This part carries a robot's head, which doesn't move on its neck. Quantity: 2,000 a year.

The torso's frame closes round a 34 mm diameter over a height of 20.5 mm; take the lower edge of that clamp as zero. A plastic collar with a 34.4 mm hole is later slipped over the part from above. The head's two brackets lie on a flat face at 88.5 mm, held by four M3 screws from above, 4 mm before and behind the axis and 10 mm to each side.

The head weighs about 1 kg, with its centre 75 mm above that face, and may be jerked sideways at 2 g. Sensor leads, a bundle about 8 mm thick, run from inside the torso up into the head and should be hidden.

The clamp and the collar both want a plain 34 mm cylinder, and the leads want a way up the middle. So it is a hollow post, turned from 6061-T6 bar and anodised. It is 100 mm long and reaches 11.5 mm below the clamp, so the frame grips it over its full height.

A 25 mm bore from below takes out weight and lets the leads enter at a slant. The wall of 4.5 mm keeps its shape in the clamp. Strength hardly matters: 20 N at 143 mm above the clamp is 2.9 N m, or 1 MPa.

The bore stops 20 mm below the top. That leaves solid metal for four M3 threads 9.5 mm deep, with their tap drills. Only a 9 mm hole goes on through it: wide enough for the bundle, and nearly 5 mm clear of the threads.

The leads bend over the top and bottom edges of the 9 mm hole and the bottom edge of the 25 mm bore. Left sharp, all three would chafe them, so each is rounded by 1 mm. At the top face the rounding still stays nearly 4 mm clear of the threads.

CAD program (CadQuery, mm):

```python
"""Neck post. Z points up and X forward; the clamp's lower edge, the brief's zero, lies at z = 297.5."""

import math
import cadquery as cq

PITCH = {3: 0.5}


def both(*spots):
    """Each (x, y, ...) and its mirror image across X."""
    return [(x, s * y, *rest) for x, y, *rest in spots for s in (1, -1)]


def turned(profile):
    """The solid of revolution about Z from (radius, z) corners."""
    return cq.Workplane("XZ").polyline(profile).close().revolve(360, (0, 0, 0), (0, 1, 0))


def tap(d, deep):
    """What a tapped hole takes away, downwards from the origin. Threads stand at their major diameter, and the tap drill runs three pitches deeper."""
    r = d / 2
    core, foot = r - PITCH[d] / 2, deep + 3 * PITCH[d]
    return turned([(0, 0), (r, 0), (r, -deep), (core, -deep), (core, -foot), (0, -foot - 0.36 * core)])


NECK_POST = (34, 286, 386)  # across, foot, top
NECK_SCREWS = both((-4, 10), (4, 10))
NECK_ROUND = 1  # on the edges that the sensor leads bend over


def neck_profile():
    d, foot, top = NECK_POST
    inside = [(4.5, top), (4.5, top - 20 + 8 * math.tan(math.radians(20))), (12.5, top - 20), (12.5, foot)]
    outside = [(d / 2 - 0.5, foot), (d / 2, foot + 0.5), (d / 2, top - 0.5), (d / 2 - 0.5, top)]
    return inside + outside


# both ends of the narrow hole, and the foot of the wide bore
post = (
    turned(neck_profile())
    .edges("%CIRCLE")
    .filter(lambda e: e.radius() < 5 or (e.radius() < 13 and e.Center().z < NECK_POST[1] + 1))
    .fillet(NECK_ROUND)
)

screw_hole = tap(3, 9.5)
for x, y in NECK_SCREWS:
    post = post.cut(screw_hole.translate((x, y, NECK_POST[2])))

result = post
```
